- Job: hold the floating bearing of a router's ball screw under the table. The bearing sits in a separate block.
- Datum: the screw's axis, which is horizontal.
- Above: the table's underside, 55 over the axis. A steel cross tube, 20 high, is welded to it; its front face is where the part can be joined.
- In front: the bearing block, 106 wide and 54 high, centred on the axis. Its M6 screws are at 41 to each side and 12 up, and reach 8.4 mm past the block.
- The bearing has an outside diameter of 42 and is pushed into the block from behind, past this part.
- A moving crossmember passes underneath; its top is 29 below the axis.
- Load: half of a 3.3 kg screw, about 16 N, and no thrust.
- 60 a year, indoors, in dust.

With 16 N to carry, strength decides nothing here; threads and access do. An 8 mm steel plate gives the M6 screws their full 8 mm of thread, and it welds straight to the cross tube's face. It is laser-cut and tapped, with no fold.

It is 106 wide, like the block it backs, and 78 high: from the table's underside to 23 below the axis. That leaves 6 mm over the passing crossmember.

A gap 46 wide, with a round end centred on the axis, lets the 42 mm bearing through from behind with 2 mm on each side. The gap is open at the bottom. The two threads lie beside it, at 41 from the axis, in legs that are 30 mm wide.

CAD program (OpenSCAD, mm):

```openscad
// Bearing hanger. Welded to the cross tube. The origin is on the ball screw's axis, in the face that meets the block; y points up, and z back to the tube.

$fn = 96;

BOTH = [-1, 1];
FRAME_T = 5;
WEB_T = 8;
TABLE_Z = 285;
UNDER_TABLE = TABLE_Z - FRAME_T;
Y_SCREW_Z = 225;
Y_BLOCK_W = 106;
HANGER_Z = 202;
HANGER_GAP = 46;
Y_BLOCK_BOLTS = [for (s = BOTH) [s * 41, 12]];
CORNER_R = 5;
BOLT_D = 6;

half = Y_BLOCK_W / 2;
low = HANGER_Z - Y_SCREW_Z;
top = UNDER_TABLE - Y_SCREW_Z;


// A plate outline with its two lower corners rounded.
module outline() {
    hull() {
        for (s = BOTH)
            translate([s * (half - CORNER_R), low + CORNER_R])
                circle(r = CORNER_R);
        translate([-half, low + CORNER_R])
            square([Y_BLOCK_W, top - low - CORNER_R]);
    }
}

// A slot along y, centred on the origin.
module slot(length, width) {
    hull()
        for (s = BOTH)
            translate([0, s * (length - width) / 2])
                circle(d = width);
}

module hanger() {
    linear_extrude(height = WEB_T)
        difference() {
            outline();
            translate([0, -HANGER_GAP / 2])
                slot(2 * HANGER_GAP, HANGER_GAP);
            for (spot = Y_BLOCK_BOLTS)
                translate(spot)
                    circle(d = BOLT_D);
        }
}

hanger();
```
